A robot joint's motor drives its strain wave reducer through this hollow shaft, at up to 3,000 rpm and 1.6 N m peak. Distances run from the shaft's front face.

- Reducer input: bore 25 H7, bonded on, 0 to 18.5 mm; key 3 × 3 × 8 centred at 11.
- Rotary seal for a 25 shaft: 20 to 21.8, with grease in front of it.
- Front bearing 25 × 32 × 4: 22 to 26. It comes on over the front, and its inner ring's face ends at 27.5 across.
- Rotor: bore 20.03, 29.5 to 45.5; the same key at 37.5.
- Spacer: bore 20.1, 45.5 to 50.
- Brake hub: bore 20.03, 50 to 59; key at 54.5.
- Rear bearing 20 × 27 × 4: 59 to 63.
- Encoder ring: bore 20.04, bonded on, from 63 to the end.

Inside, a 12 mm output tube runs on two bearings 12 × 18 × 4, at 0 to 4 and 63.5 to 67.5. We need 80 a year.

Every seat is round and on one axis, so the shaft is turned. I use 7075 for low inertia, and hard anodise the nose because the seal would wear bare aluminium. All the rest is masked, recesses and keyways too: coated, the rear seats of 20.01 would grow to 20.06, and the rotor's bore is 20.03.

The coat adds 0.05 mm to a diameter. I turn the nose to 24.93, which becomes 24.98, so the front bearing slides over the seal's track. It grips only on its own bare seat of 25.01. Behind it a collar of 27.2 locates bearing and rotor, and stays inside the 27.5 of the inner ring's face.

The bore is 13, which clears the output tube by 0.5 all round. Both ends are recessed to 17.99 for the centre bearings, which leaves a 1 mm wall at the rear.

The keyways are 1.6 deep, with 1.9 of wall left under the rotor's. There 1.6 N m gives 160 N, and on 5 × 1.6 mm of straight flank that is 20 MPa.

CAD program (build123d, mm):

```python
"""Motor shaft ML. Its axis is z, with the front up; z = 0 lies 8 behind the front face."""

from collections import namedtuple
from build123d import *

WALL_AT_SEAT = 5  # a link's wall round the reducer
NOSE_END, BEARING_W, SEAL_W = 8, 4, 2
TIGHT = 0.005
HARD_COAT, NOSE_PLAY = 0.05, 0.02  # hard anodising adds its own thickness to a diameter; the play of the motor shaft's nose, as coated
WINDING = 3
SPACER_L = 4.5
FLOAT = 0.3
REAR_SPIGOT, REAR_PLATE, ENCODER_ROOM = 1.8, 4, 6.5
BOARD_T, BOARD_ROOM, COVER_T = 1.6, 4.0, 1.2
KEY_W, KEY_L, KEY_DEEP = 3, 8, 1.6  # a key to DIN 6885 A, in a keyway 0.2 shallower than the standard's
TEN_SCREWS = range(45, 316, 30)
ENCODER_T = 1.8
ENCODER_GAP = 1.4
OUTPUT_RING = (16, 1)
THERMAL_PAD = (1, 0.8, 110)
LEAD_LEVEL = 7.2
BEARINGS = {10: ("6700", 15), 12: ("6701", 18), 17: ("6703", 23), 20: ("6704", 27), 25: ("6705", 32)}  # bore: type, outside
Core = namedtuple("Core", "name wire bore rotor nose ring stack brake seat board phase tie")
HEAVY = Core("ML", wire=12, bore=9, rotor=20, nose=25, ring=12, stack=16, brake=9, seat=(37, 49.8), board=52, phase=2.6, tie=50)  # the motor's phase leads have 2.5 mm2


class Size(namedtuple("Size", "name core d wave gap screw ring ratio rated peak speed")):
    """A size of joint: the reducer's body, its wave generator, the stator's bore, the screws of a seam, and the ratings at the output."""
    shell = property(lambda s: s.d / 2 + WALL_AT_SEAT)  # radius of the link
    stator = property(lambda s: s.d - 10)
    gear_bore = property(lambda s: s.wave + 2)
    back = property(lambda s: -s.core.ring)  # the reducer's back face
    wall = property(lambda s: s.back - SEAL_W - BEARING_W)
    stack_top = property(lambda s: s.wall - WINDING - 0.5)
    stack_end = property(lambda s: s.stack_top - s.core.stack)
    rear_bearing = property(lambda s: s.stack_end - SPACER_L - s.core.brake)  # its front face
    spigot = property(lambda s: s.rear_bearing + FLOAT)  # the rear housing's front face
    joint = property(lambda s: s.spigot - REAR_SPIGOT)  # where the two housings meet
    plate = property(lambda s: s.joint - REAR_PLATE)
    board = property(lambda s: s.plate - ENCODER_ROOM)  # the board's face toward the motor
    rib = property(lambda s: s.board + THERMAL_PAD[1])  # the heat rib's face
    track = property(lambda s: s.board + ENCODER_GAP)  # the motor ring's face
    outer_track = property(lambda s: s.board - BOARD_T - ENCODER_GAP)  # the output ring's
    tail = property(lambda s: s.track + ENCODER_T + 0.3)  # the motor shaft's rear end
    hub_end = property(lambda s: s.outer_track - ENCODER_T)  # the encoder hub's
    wire_end = property(lambda s: s.outer_track - OUTPUT_RING[1])  # the wire shaft's
    cover = property(lambda s: s.board - BOARD_T - BOARD_ROOM - COVER_T)
    seat_r = property(lambda s: sum(s.core.seat) / 4)
    level = property(lambda s: s.board - BOARD_T - LEAD_LEVEL)
    band = property(lambda s: 2 * s.screw + 1)  # its width
    bolt_r = property(lambda s: s.d / 2 - 2.8)
    keys = property(lambda s: [-3, (s.stack_top + s.stack_end) / 2] + [s.rear_bearing + s.core.brake / 2] * bool(s.core.brake))


MEDIUM = Size("M", HEAVY, d=60, wave=42, gap=35, screw=3, ring=TEN_SCREWS, ratio=80, rated=30, peak=60, speed=225)


def outline(points, plane=Plane.XZ):
    """A sketch through (u, v) or (u, v, edge): a positive edge is a chamfer, a negative one a radius."""
    with BuildSketch(plane) as sketch:
        turning = sum(a[0] * b[1] - a[1] * b[0] for a, b in zip(points, [*points[1:], points[0]]))
        Polygon(*[p[:2] for p in points][::1 if turning > 0 else -1], align=None)
        for u, v, edge in (p for p in points if len(p) > 2):
            corner = vertices().sort_by_distance((u, v, 0))[0]
            chamfer(corner, edge) if edge > 0 else fillet(corner, -edge)
    return sketch.sketch


def key_seats(s):
    """Height and floor of the keyways: wave generator, rotor, brake."""
    return [(z, (s.core.rotor if k else s.core.nose) / 2 - KEY_DEEP) for k, z in enumerate(s.keys)]


s = MEDIUM

c = s.core
bore, recess, collar, seat, rotor = c.wire / 2 + 0.5, BEARINGS[c.wire][1] / 2 - TIGHT, c.nose / 2 + 1.1, c.nose / 2 + TIGHT, c.rotor / 2 + TIGHT
nose, seat_end = (c.nose - HARD_COAT - NOSE_PLAY) / 2, s.wall + BEARING_W  # the front bearing slides over the coated nose, and grips only on its bare seat
with BuildPart() as shaft:
    revolve(outline([(recess, NOSE_END, 0.2), (nose, NOSE_END, 0.5), (nose, seat_end + 0.2), (seat, seat_end), (seat, s.wall),
                     (collar, s.wall), (collar, s.stack_top), (rotor, s.stack_top),
                     (rotor, s.tail, 0.3), (recess, s.tail, 0.2), (recess, s.tail + BEARING_W), (recess - 0.9, s.tail + BEARING_W), (recess - 0.9, s.tail + BEARING_W + 0.5),
                     (bore, s.tail + BEARING_W + 0.5), (bore, NOSE_END - BEARING_W - 0.5), (recess - 0.9, NOSE_END - BEARING_W - 0.5),
                     (recess - 0.9, NOSE_END - BEARING_W), (recess, NOSE_END - BEARING_W)]), Axis.Z)
    for z, floor in key_seats(s):
        with BuildSketch(Plane.YZ.offset(floor)):
            with Locations((0, z)):
                SlotOverall(KEY_L, KEY_W, rotation=90)
        extrude(amount=KEY_W, mode=Mode.SUBTRACT)

result = shaft.part
```
